Both stages of a small planetary gearbox roll inside one fixed internal gear, which is also the middle of the case. Measure from its rear face, z = 0.

- First planets: three, 27 teeth, centres on a 13.5 mm radius, at z = 3.35 to 9.35.
- Second planets: three, 24 teeth, centres on a 14.4 mm radius, at z = 19.1 to 33.1.
- All teeth are module 0.6, 20 degrees, spur.
- A rear cover meets it at z = 0 and a front housing at z = 37.5. Both are about 60 mm across, with a centring spigot of 46.99 mm, 2 long.
- M3 screws on a 53 mm circle: eight from the front, 10 degrees either side of the diagonals, reaching 4.5 mm in; four from the rear, 22.5 degrees past the diagonals, reaching 5 mm in.
- Worst load: 57 Nm of reaction, 695 N at each second planet's mesh.
- Greased inside, hosed outside. Yearly need: 1,500.

Both planet sets ask for the same gear: 2 x 13.5/0.6 + 27 and 2 x 14.4/0.6 + 24 are both 72 teeth. One broach can therefore cut the whole bore in a straight pass.

I turn it from quenched and tempered 42CrMo4 tube, drill and tap it, broach it, then nitride it for hard flanks with little distortion. The outside is plated against water.

A 47 mm recess, 2.5 deep, at each end centres the neighbours and leaves 0.5 mm beyond their spigots. That leaves 32.5 mm of teeth, enough for both planet sets. The tooth tips stand at 42.2 mm instead of the usual 42.0, for more room at the planets' roots, and each tooth space is 0.02 mm wide of nominal for backlash.

With 60 mm outside, the M3 threads keep 2 mm of steel to the outside and 1.5 mm to the recess.

CAD program (build123d, mm):

```python
"""Ring gear."""

from math import acos, cos, degrees, radians, sin, tan
from build123d import *

EDGE = 0.3  # usual chamfer
M3 = dict(d=3, pitch=0.5, clear=3.4, head=5.5, key=2.5, thread=7, drilled=9)  # ISO 4762
MODULE, PRESSURE_ANGLE = 0.6, 20
RING_THINNING = 0.02
RING_TEETH = 72
RING_BORE = 42.2  # tips shortened to clear the planets' roots
BODY_D = 60
RING_H = 37.5
RING_EDGE = 0.5
SPIGOT_D = 47
RECESS_H = 2.5
SCREW_CIRCLE, SCREW_SPREAD = 53, 10
BOLT_ANGLES = range(45, 360, 90)
FRONT_ANGLES = [corner + side * SCREW_SPREAD for corner in BOLT_ANGLES for side in (-1, 1)]
REAR_ANGLES = [corner + 22.5 for corner in BOLT_ANGLES]


def polar(radius, angle):
    return radius * cos(radians(angle)), radius * sin(radians(angle))


def on_circle(diameter, angles, z):
    return [(*polar(diameter / 2, angle), z) for angle in angles]


def half_section(*corners):
    """Sketch of a turned piece. A corner is (diameter, z) or (diameter, z, chamfer)."""
    with BuildSketch(Plane.XZ) as sketch:
        with BuildLine():
            Polyline([(d / 2, z) for d, z, *_ in corners], close=True)
        make_face()
        for d, z, size in (corner for corner in corners if len(corner) == 3):
            chamfer(sketch.vertices().sort_by_distance((d / 2, z, 0))[0], size)
    return sketch.sketch


def tapped_hole(size):
    CounterBoreHole((size["d"] - size["pitch"]) / 2, size["d"] / 2, size["thread"], size["drilled"])


def toothed(teeth, inner, flank_from, flank_to, outer, thinning):
    """Sketch with involute flanks between two radii, joined by arcs that reach inner and outer. A tooth points along x."""
    pitch_r, step = MODULE * teeth / 2, 360 / teeth
    base_r = pitch_r * cos(radians(PRESSURE_ANGLE))

    def involute(radius):
        angle = acos(min(base_r / radius, 1))
        return degrees(tan(angle) - angle)

    radii = [flank_from + (flank_to - flank_from) * share for share in (0, 0.1, 0.3, 0.6, 1)]
    flank = [(r, step / 4 - degrees(thinning / 2 / pitch_r) + involute(pitch_r) - involute(r)) for r in radii]
    with BuildSketch() as sketch:
        with BuildLine():
            for middle in (k * step for k in range(teeth)):
                rise = Spline([polar(r, middle - half) for r, half in flank])
                fall = Spline([polar(r, middle + half) for r, half in flank])
                ThreePointArc(rise @ 1, polar(outer, middle), fall @ 1)
                ThreePointArc(fall @ 0, polar(inner, middle + step / 2), polar(flank_from, middle + step - flank[0][1]))
        make_face()
    return sketch.sketch


def ring_teeth():
    pitch_r = MODULE * RING_TEETH / 2
    return toothed(RING_TEETH, RING_BORE / 2, RING_BORE / 2, pitch_r + 1.05 * MODULE, pitch_r + 1.25 * MODULE, -RING_THINNING)


core = RING_BORE - 1
with BuildPart() as ring:
    revolve(half_section(
        (SPIGOT_D, 0, EDGE), (BODY_D, 0, RING_EDGE), (BODY_D, RING_H, RING_EDGE), (SPIGOT_D, RING_H, EDGE),
        (SPIGOT_D, RING_H - RECESS_H), (core, RING_H - RECESS_H), (core, RECESS_H), (SPIGOT_D, RECESS_H)))
    with Locations(on_circle(SCREW_CIRCLE, FRONT_ANGLES, RING_H)):
        tapped_hole(M3)
    with Locations(on_circle(SCREW_CIRCLE, REAR_ANGLES, 0)), Locations(Rot(180, 0, 0)):
        tapped_hole(M3)
    extrude(ring_teeth(), RING_H, dir=(0, 0, 1), mode=Mode.SUBTRACT)

result = ring.part
```
